Each joint of a gripper's toggle needs a hinge pin through two thin link plates and the wider part between them. Distances are from the near link's outer face.

- Near link: 0 to 1.5 mm, 4.00 mm hole with a 0.3 mm lead-in on its outer face. The pin must not turn or wear here.
- Middle part: 10 mm wide, with 0.1 mm of play at each side and a 4.00 mm honed hole in which the pin turns.
- Far link: ends at 13.2 mm, 4.00 mm hole. It must come off for service.
- Fixed plates at -2.4 mm and 15.6 mm; nothing may touch them.
- Load up to 430 N across the middle part, swinging up to 64 degrees each way once per cycle, for two million cycles, greased.
- 12,000 a year.

At 12,000 a year, a headed pin is formed faster than it is turned. It is cold headed in 16MnCr5, faced and grooved, case hardened to 58 HRC, ground and blackened.

The shank is 3.96 mm, free to turn in the honed middle part. Under the head, the first 1.5 mm is 4.02 mm and presses into the near link, so the pin turns only in the long bore. The 6.5 x 1.3 mm head stays 1.1 mm clear of its plate.

At 13.4 mm a groove with a 3.2 mm root takes a bought E-clip, which leaves the far link 0.2 mm of play and comes off for service. The end, at 15.1 mm, clears the other plate by 0.5 mm.

With 215 N on each link, bending is 215 x (5.85 - 2.5) = 720 N mm, or about 118 MPa.

CAD program (CadQuery, mm):

```python
"""Link pin. The near link's outer face is at z = 0, under the head; the brief's distances run down from there, toward -z."""

import cadquery as cq

EDGE = 0.3  # broken edge
RUN = 0.04  # running play, off the shaft
EYE_W = 10
LINK_T = 1.5
LINK_PLAY = 0.1
PIN_D, PIN_L, PIN_HEAD_D, PIN_HEAD_H = 4, 15.1, 6.5, 1.3
PIN_TIGHT = 0.02  # in the link under its head, so that it turns only in the long bore of the middle part
CLIP_ROOT = 3.2
CLIP_GROOVE = 0.65
LINK_OUT = EYE_W / 2 + LINK_PLAY + LINK_T
CLIP_AT = 2 * (LINK_OUT + LINK_PLAY)


def groove(root, width, top):
    """The ring that cuts an outside groove, down from its top."""
    return cq.Workplane("XY", origin=(0, 0, top)).circle(PIN_HEAD_D).circle(root / 2).extrude(-width)


pin = (
    cq.Workplane("XY")
    .circle((PIN_D - RUN) / 2)
    .extrude(-PIN_L)
    .faces("<Z")
    .edges()
    .chamfer(EDGE)
    .union(cq.Workplane("XY").circle((PIN_D + PIN_TIGHT) / 2).extrude(-LINK_T))
    .union(cq.Workplane("XY").circle(PIN_HEAD_D / 2).extrude(PIN_HEAD_H))
    .faces(">Z")
    .edges()
    .chamfer(EDGE)
    .cut(groove(CLIP_ROOT, CLIP_GROOVE, -CLIP_AT))
)

result = pin
```
